- Closes the front of a jack's power unit: it guides and seals the ram, holds the oil tank on, and stops the piston at full lift.
- Datum: the cylinder's front end, forward positive.
- Cylinder: a plain 34 mm nose from 0 to −4 mm, then an M36 × 1.5 thread to −14 mm. Its bore breathes through a 2 mm side hole at −2 mm, which must open into the tank at any angle of the nut.
- Ram: 19.94 mm. Piston: 28 mm.
- Tank: tube 60 mm outside, 56 mm inside, with its end at +8 mm. The nut presses it against the block behind.
- The ram's crosshead comes back to +18 mm. Guides beside the tank leave 61 mm.
- Stop load: 19.1 kN.
- Standard O-rings; must unscrew for service. 2,000 a year.

One turned piece can do all three jobs, and boring and threading it in one chucking keeps the ram's bore true to the thread. It is S355, painted black.

The front is a 60 mm flange, 6 mm thick, that pushes on the tank's end. Behind it a 55.7 mm spigot enters the tube, with a groove for a 52 × 2 O-ring. The ram runs in a 20 mm bore, 14 mm long, with a 20 × 2 O-ring. That puts the front face at +14 mm, 4 mm short of the crosshead.

The rear neck has 10 mm of M36 × 1.5 thread. At 19.1 kN its shear is about 34 MPa, taking half the thread cylinder's area. Ahead of the thread, a 36.5 mm relief leaves a ring-shaped space round the cylinder's nose. Air from the breather goes round it to a 2 mm hole in the neck, so the two holes needn't line up. Two 5 mm holes in the face take a pin spanner.

CAD program (OpenSCAD, mm):

```openscad
// Tank nut. z runs backward from its front face, which lies 14 mm ahead of the cylinder's front end.

$fn = 96;
eps = 0.01;

DRILL_POINT = 0.3;  // of its diameter
TANK_D = 60;
TANK_WALL = 2;
RAM_D = 20;
CYLINDER_M = 36;
CYLINDER_NOSE = 4;
NUT_FLANGE = 6;
GLAND_L = 14;
NUT_L = 28;
NUT_NECK = 42;
NUT_RELIEF = 36.5;
BREATHER = 2;
SPANNER_R = 22;
SPANNER_PIN = 5;
CHAMFER = 1;

// O-ring of 90 Shore A: bore and cord; its groove's root, start and width
TANK_NUT_SEAL = [52, 2, 52.8, 8.5, 2.65];
RAM_SEAL = [20, 2, 23.2, 5, 2.65];

spigot = TANK_D - 2 * TANK_WALL - 0.3;

module groove(inner, outer, z, width) {
    translate([0, 0, z])
        linear_extrude(width)
            difference() {
                circle(d = outer);
                circle(d = inner);
            }
}

module nut() {
    rotate_extrude()
        polygon([
            [0, 0],
            [TANK_D / 2 - CHAMFER, 0],
            [TANK_D / 2, CHAMFER],
            [TANK_D / 2, NUT_FLANGE],
            [spigot / 2, NUT_FLANGE],
            [spigot / 2, GLAND_L - CHAMFER],
            [spigot / 2 - CHAMFER, GLAND_L],
            [NUT_NECK / 2, GLAND_L],
            [NUT_NECK / 2, NUT_L],
            [0, NUT_L]
        ]);
}

module bore() {
    translate([0, 0, -eps])
        cylinder(d = RAM_D, h = GLAND_L + 2 * eps);
    translate([0, 0, GLAND_L])
        cylinder(d = NUT_RELIEF, h = CYLINDER_NOSE);
    translate([0, 0, GLAND_L + CYLINDER_NOSE - eps])
        cylinder(d = CYLINDER_M, h = NUT_L);
}

module drilled() {
    rotate_extrude()
        polygon([
            [0, -eps],
            [SPANNER_PIN / 2, -eps],
            [SPANNER_PIN / 2, SPANNER_PIN],
            [0, SPANNER_PIN + DRILL_POINT * SPANNER_PIN]
        ]);
}

difference() {
    nut();
    bore();
    groove(TANK_NUT_SEAL[2], TANK_D, TANK_NUT_SEAL[3], TANK_NUT_SEAL[4]);
    groove(RAM_D - 2 * eps, RAM_SEAL[2], RAM_SEAL[3], RAM_SEAL[4]);
    translate([0, 0, GLAND_L + BREATHER])
        rotate([90, 0, 0])
            cylinder(d = BREATHER, h = TANK_D);
    for (x = [-SPANNER_R, SPANNER_R])
        translate([x, 0, 0])
            drilled();  // for a pin spanner
}
```
